We need a housing that carries the camera and video antenna of a 45 g quadcopter and lets the pilot tilt them. Origin on the tilt axis, y backward along the line of sight, z up.

The camera body is 14 mm square with 4 mm corners, y -2.2 to 2.2, with M2 side threads on the axis; its electronics reach y 3.6. The lens is 10.5 mm across and ends at y -9.1. The housing swings between two canopy ears 16 mm apart, and friction against them must hold the setting. Each ear has a lug straight below the axis: 30 degrees wide, radius 2.4 to 4.7, standing 0.8 mm inward. Travel is from level to 35 degrees nose-up.

The antenna is a 2.3 mm rod pointing backward from the tail. Its 0.8 mm coax arrives with a plug already fitted that is wider than the rod. The camera warms up and needs air.

Upside-down crashes load the crown with 112 N. Annual need: 50,000.

A housing that lands first in an upside-down crash should be tough and light, so I mould it in PP with 0.8 mm walls. Between the bay and the lens bore a solid nose would be up to 3.9 mm thick at the upper corners, and would sink and cool slowly, so it is cored from below to about 1.5 mm. Only the ring that holds the lens is thicker, about 2 mm at its corners. With 0.8 mm here too, the camera body would find nothing ahead to stop on; 1.5 mm leaves it a step of about 0.6 mm a side. The underside is open: the camera goes up into the bay, then forward until its lens enters a 10.6 mm bore. The roof passes 0.15 mm above the camera body, so a hard hit beds on the camera before the roof bends far.

The sides are just under 15.8 mm wide. Only two 4 mm pivot bosses reach the full 16 mm, so the screws' squeeze acts there. A 65 degree notch below each pivot runs over the ear's lug and gives the 35 degrees of travel.

The antenna's seat hangs from the tail's roof. Five ribs grip the rod by 0.1 mm, and a front wall stops it. A 1 mm slit lets the coax in from below, since its plug can't pass the bore. A hollow in the crown leads air to a window in the tail. Slides draw the lens bore, pivot holes and antenna seat.

The model, in CadQuery:

```python
"""Camera pod."""

import math
import cadquery as cq

DRAFT = 1
RIB_ARC, RIB_CLEAR = 24, 0.06  # the ribs of the moulded press fits: their width in degrees, and the play a side between them
CHANNEL_HALF = 8
STOP_FROM = 2.4
STOP_TO = 4.7
STOP_ANGLE = 15
TILT_MOST = 35
POD_WALL = 0.8
NOSE_WALL = 1.5  # thicker than the bay's, so that a step stops the camera's body
POD_ROWS = [(-8.6, 6.2, 6.2, 6.2, 2), (-7.7, 6.9, 6.9, 6.9, 2.05), (-5.2, 7.6, 7.7, 7.5, 2.7), (-2.2, 7.85, 8.2, 7.8, 3.5), (2, 7.88, 8.4, 7.8, 3.7), (6, 7.85, 8.3, 7.6, 3.6), (10.5, 6.6, 7.9, 6.5, 3), (14.5, 4.9, 7.4, 5, 2.7), (17.6, 3.4, 6.9, 4, 2.7)]
POD_BELLY = [(-2.3, -4.5), (4, -4.5), (8.5, 0), (19, 2.6)]  # y, z of its open underside
NOSE_BACK, TAIL_WALL_Y = -6.2, 15.8
PIVOT_HOLE, PIVOT_BOSS_D = 2.1, 4
TAIL_WINDOW_Y, TAIL_WINDOW = 10.6, (4.4, 3.6)
SCOOP_ROWS = [(-5.4, 8.1, 16), (0, 7.9, 16), (5.3, 7.85, 10), (8.8, 7.3, 4.5), (12, 6.4, 2.4)]  # the hollow in the crown that leads air to the tail's window: y, floor, radius
ANTENNA_D = 2.3
ANTENNA_Y = 13.5
ANTENNA_Z = 4.4
ANTENNA_STUB = 4.3
ANTENNA_RIBS, ANTENNA_GRIP, COAX_D, COAX_SLIT = 6, 0.1, 0.8, 1
CAMERA_W = 14
LENS_D = 10.5


def polar(radius, angle):
    return cq.Vector(radius * math.cos(math.radians(angle)), radius * math.sin(math.radians(angle)), 0)


def drafted(height, angle=DRAFT):
    return height * math.tan(math.radians(angle))


def closed_curve(points):
    """A smooth closed curve through points."""
    knots = list(range(len(points) + 1))
    return cq.Wire.assembleEdges([cq.Edge.makeSpline(points, periodic=True, parameters=knots)])


def side_prism(points, half=10):
    """A prism across the pod, from the y, z of its corners."""
    return cq.Workplane("YZ").polyline(points).close().extrude(half, both=True)


def grip_ribs(d, grip, count, length):
    """Ribs along z that grip a part of diameter d in a bore that clears it; they ramp off at the top, where it comes in."""
    face, wall = (d - grip) / 2, d / 2 + RIB_CLEAR
    rib = (
        cq.Workplane("XZ")
        .polyline([(face, 0), (wall + 0.2, 0), (wall + 0.2, length), (wall, length), (face, length - 0.6)])
        .close()
        .revolve(RIB_ARC, (0, 0, 0), (0, 1, 0))
    )
    ribs = cq.Workplane("XY")
    for i in range(count):
        ribs = ribs.add(rib.rotate((0, 0, 0), (0, 0, 1), 180 / count - RIB_ARC / 2 + i * 360 / count))
    return ribs


def pivot_pin(reach=CHANNEL_HALF + 2):
    """The left pivot screw's way."""
    return (
        cq.Workplane("YZ", origin=(CAMERA_W / 2 - 0.5, 0, 0))
        .circle(PIVOT_HOLE / 2)
        .extrude(reach - CAMERA_W / 2 + 0.5)
    )


def pod_points(y, half, above, below, fullness, angles):
    reach = lambda p: (abs(p.x) ** fullness + abs(p.y) ** fullness) ** (-1 / fullness)
    return [cq.Vector(half * reach(p) * p.x, y, (above if p.y > 0 else below) * reach(p) * p.y) for p in (polar(1, a) for a in angles)]


def pod_belly():
    """What is cut away under the pod."""
    return side_prism([*POD_BELLY, (POD_BELLY[-1][0], -10), (POD_BELLY[0][0], -10)])


def tail_window(top=10):
    return (
        cq.Workplane("XY", origin=(0, TAIL_WINDOW_Y, 5))
        .rect(*TAIL_WINDOW)
        .extrude(top - 5)
        .edges("|Z")
        .fillet(1.2)
    )


def scoop(drop=0):
    """What the scoop takes out of the pod's crown, lowered by drop."""
    rings = [
        cq.Workplane(cq.Plane(origin=(0, y, floor + r), xDir=(0, 0, 1), normal=(0, 1, 0))).circle(r + drop).val()
        for y, floor, r in SCOOP_ROWS
    ]
    return cq.Workplane(obj=cq.Solid.makeLoft(rings))


def lens_bore(reach=4):
    return cq.Workplane("XZ", origin=(0, NOSE_BACK, 0)).circle(LENS_D / 2 + 0.05).extrude(reach)


ANTENNA_SEAT = cq.Plane(origin=(0, ANTENNA_Y, ANTENNA_Z), xDir=(1, 0, 0), normal=(0, 1, 0))


def antenna_boss():
    """The antenna's seat hangs from the tail's roof; its front wall is the shoulder that the antenna stops on."""
    wall = ANTENNA_D / 2 + RIB_CLEAR + POD_WALL
    length = ANTENNA_STUB + POD_WALL
    spread = 2 * drafted(3 * wall)
    # drawn at its wide top, and narrowing downwards
    top = cq.Plane(origin=(0, ANTENNA_Y - POD_WALL + length / 2, ANTENNA_Z + 2 * wall), xDir=(1, 0, 0), normal=(0, 0, -1))
    return cq.Workplane(top).rect(2 * wall + spread, length + spread).extrude(3 * wall, taper=DRAFT)


def coax_slit():
    """The coax is laid into the seat from below, so that its plug needn't pass the bore."""
    length = ANTENNA_STUB + POD_WALL + 1
    spread = 2 * drafted(ANTENNA_Z)
    return (
        cq.Workplane("XY", origin=(0, ANTENNA_Y - POD_WALL - 0.5 + length / 2, COAX_D / 2 + 0.1))
        .rect(COAX_SLIT + spread, length + spread)
        .extrude(ANTENNA_Z, taper=DRAFT)
    )


def antenna_bore(reach=5):
    bore = (
        cq.Workplane("XY")
        .circle(ANTENNA_D / 2 + RIB_CLEAR)
        .extrude(reach)
        .cut(grip_ribs(ANTENNA_D, ANTENNA_GRIP, ANTENNA_RIBS, ANTENNA_STUB - 0.3))
    )
    return cq.Workplane(obj=bore.val().moved(cq.Location(ANTENNA_SEAT)))


def pod_outside():
    shell = cq.Solid.makeLoft([closed_curve(pod_points(*row, range(270, 630, 15))) for row in POD_ROWS])
    pivot_boss = cq.Workplane("YZ").circle(PIVOT_BOSS_D / 2).extrude(CHANNEL_HALF, both=True)
    return (
        cq.Workplane(obj=shell)
        .union(pivot_boss)
        .cut(pod_belly())
        .cut(tail_window())
        .cut(scoop())
    )


def pod_room():
    """The camera's bay and the nose's core, open below, with the notches in which the canopy's stop lugs run."""
    def arch(y, half, above, below, fullness, wall=POD_WALL):
        points = pod_points(y, half - wall, above - wall, below, fullness + 0.2, range(0, 181, 15))
        feet = [p + cq.Vector(math.copysign(drafted(9, DRAFT / 2), p.x), 0, -9) for p in (points[-1], points[0])]
        corners = [points[-1], *feet, points[0]]
        return cq.Wire.assembleEdges([
            cq.Edge.makeSpline(points, parameters=list(range(len(points)))),
            *[cq.Edge.makeLine(a, b) for a, b in zip(corners, corners[1:])],
        ])

    # the room round the lens, from the bay to the lens bore
    nose = cq.Workplane(obj=cq.Solid.makeLoft([arch(*row, NOSE_WALL) for row in POD_ROWS[1:4]])).intersect(
        side_prism([(NOSE_BACK, 10), (NOSE_BACK - drafted(20), -10), (0, -10), (0, 10)])
    )
    front = POD_BELLY[0][0]
    bay = cq.Workplane(obj=cq.Solid.makeLoft([arch(*row) for row in POD_ROWS[2:]])).intersect(
        side_prism([(front, 10), (front - drafted(20), -10), (TAIL_WALL_Y + drafted(20), -10), (TAIL_WALL_Y, 10)])
    )
    notches = side_prism(
        [(0, 0), polar(2 * STOP_TO, -STOP_ANGLE - 90), polar(2 * STOP_TO, TILT_MOST + STOP_ANGLE - 90)],
        CHANNEL_HALF + 0.5,
    ).cut(cq.Workplane("YZ").circle(STOP_FROM - 0.3).extrude(CHANNEL_HALF + 1, both=True))
    return (
        bay.cut(scoop(POD_WALL - 0.05))
        .cut(antenna_boss())
        .union(coax_slit())
        .union(nose)
        .union(notches)
    )


def make_camera_pod():
    pin = pivot_pin()
    return (
        pod_outside()
        .cut(pod_room())
        .cut(lens_bore())
        .cut(antenna_bore())
        .cut(pin)
        .cut(pin.mirror("YZ"))
    )


result = make_camera_pod()
```
